A 150 W servo, shaft down, drives a toothed belt that pulls 145 N at the peak. Its shaft tolerates only some 80 N sideways. This part holds the motor and supports the far end of its pulley.

Datum: motor axis and top of the carrier plate; x toward the driven pulley, z up, in mm.
- Motor: 40 square flange, pilot 30 x 2.5, two M4 screws opposite each other on a 46 circle.
- Pulley: 20 across its flange; beyond it a 15 x 24 x 5 ball bearing, at z = -18.4 to -23.4. Pulley and bearing go in from below.
- Belt: 10 wide, middle at z = -10.8, leaving toward +x.
- Carrier plate: a slot 32 wide and 36 long along x, and M4 threads at (17, ±22).
- Belt tension: ±2 of travel along x.
- 1,000 a year.

The motor's pilot and the outer bearing must be in line, or the bearing would bend the shaft it is there to relieve. I turn both seats in one chucking: 30 mm for the pilot, 24 mm for the bearing. With the belt between the two supports, the bearing takes about two thirds of the 145 N and leaves the motor about 45 N.

The flange is 4.76 mm thick. The motor's M4 screws find only 1.2 diameters of thread in it, which is enough in steel and short in aluminium. Free-cutting steel also turns quickly.

Below the flange hangs a cup of 31 mm, which passes through the carrier's slot. A window from z = -1 to -18 opens its front half for the belt; the back half still carries the ring round the bearing.

The motor stands turned by 45°, its screws on the x axis. That leaves its flat sides facing the two clamp slots at (17, ±22), so their screws can be reached with the motor in place.

CAD program (CadQuery, mm):

```python
"""Roll motor mount. It slides on the carrier with motor, pulley and bearing, to tension the short belt, which leaves by the window."""

import math
import cadquery as cq


def polar(radius, angle):
    return (radius * math.cos(math.radians(angle)), radius * math.sin(math.radians(angle)))


def ring_of(count, circle, start=0):
    """Evenly spaced points on a bolt circle."""
    return [polar(circle / 2, start + 360 * k / count) for k in range(count)]


def both_sides(*points):
    """The points and their mirror images across the XZ plane."""
    return [(x, side * y) for x, y in points for side in (1, -1)]


def mirrored(*points):
    """A closed outline from its half on the +y side."""
    return [*points, *[(x, -y) for x, y in reversed(points)]]


LEAD_IN = 0.5
PLATE_T = 4.76

SERVO_PILOT = 30
SERVO_PILOT_H = 2.5
SERVO_SCREW = 4
SERVO_BOLT_CIRCLE = 46

DECK = 48
SHORT_BELT_Z = 42

PULLEY_FACE = 11.3
PULLEY_FLANGE_T = 1
PULLEY_SHOULDER_H = 1

# 6802; its outer ring floats, since the motor's bearings locate the shaft
BEARING_OUTER = 24
BEARING_WIDTH = 5

SLIDE = 4
SLOT_W = 4.8

# about the motor's axis, x toward the driven pulley
MOUNT_OUTLINE = [*mirrored((-1, 28), (22, 28), (28, 22)), (-29, 0)]
MOUNT_CORNER = 4
MOUNT_SLOTS = both_sides((17, 22))
MOUNT_CUP = 31
MOUNT_WINDOW = (-18, -1)
MOUNT_BACK = -1

ROLL_JOURNAL = PULLEY_FACE + PULLEY_FLANGE_T + PULLEY_SHOULDER_H
ROLL_PULLEY_L = ROLL_JOURNAL + BEARING_WIDTH
SLIDE_TOP = DECK + PLATE_T
ROLL_PULLEY_Z = SHORT_BELT_Z + PULLEY_FACE / 2
ROLL_CUP_END = ROLL_PULLEY_Z - ROLL_PULLEY_L - SLIDE_TOP
ROLL_MOTOR_HOLES = ring_of(2, SERVO_BOLT_CIRCLE)


def rounded(points, radius):
    return cq.Sketch().polygon([*points, points[0]]).vertices().fillet(radius)


def block(x, y, z):
    """A box between two values of each coordinate."""
    return (
        cq.Workplane("XY")
        .box(x[1] - x[0], y[1] - y[0], z[1] - z[0], centered=False)
        .translate((x[0], y[0], z[0]))
    )


# z = 0 lies on the carrier
plate = cq.Workplane("XY").placeSketch(rounded(MOUNT_OUTLINE, MOUNT_CORNER)).extrude(PLATE_T)
cup = cq.Workplane("XY").circle(MOUNT_CUP / 2).extrude(ROLL_CUP_END)

# The motor's pilot and the bearing's seat are in line.
mount = (
    plate.union(cup)
    .faces(">Z").workplane(origin=(0, 0, 0))
    .cboreHole(BEARING_OUTER, SERVO_PILOT, SERVO_PILOT_H + LEAD_IN)
)
mount = mount.faces("<Z").edges().chamfer(LEAD_IN)
mount = mount.faces(">Z").edges(cq.selectors.RadiusNthSelector(-1)).chamfer(LEAD_IN)

# Slots for M4 screws, which let the plate slide to tension its belt
mount = (
    mount.faces(">Z").workplane(origin=(0, 0, 0))
    .pushPoints(MOUNT_SLOTS).slot2D(SLIDE + SLOT_W, SLOT_W).cutThruAll()
)
mount = mount.cut(block((MOUNT_BACK, MOUNT_CUP), (-MOUNT_CUP, MOUNT_CUP), MOUNT_WINDOW))
mount = (
    mount.faces(">Z").workplane(origin=(0, 0, 0))
    .pushPoints(ROLL_MOTOR_HOLES).hole(SERVO_SCREW)
)

result = mount
```
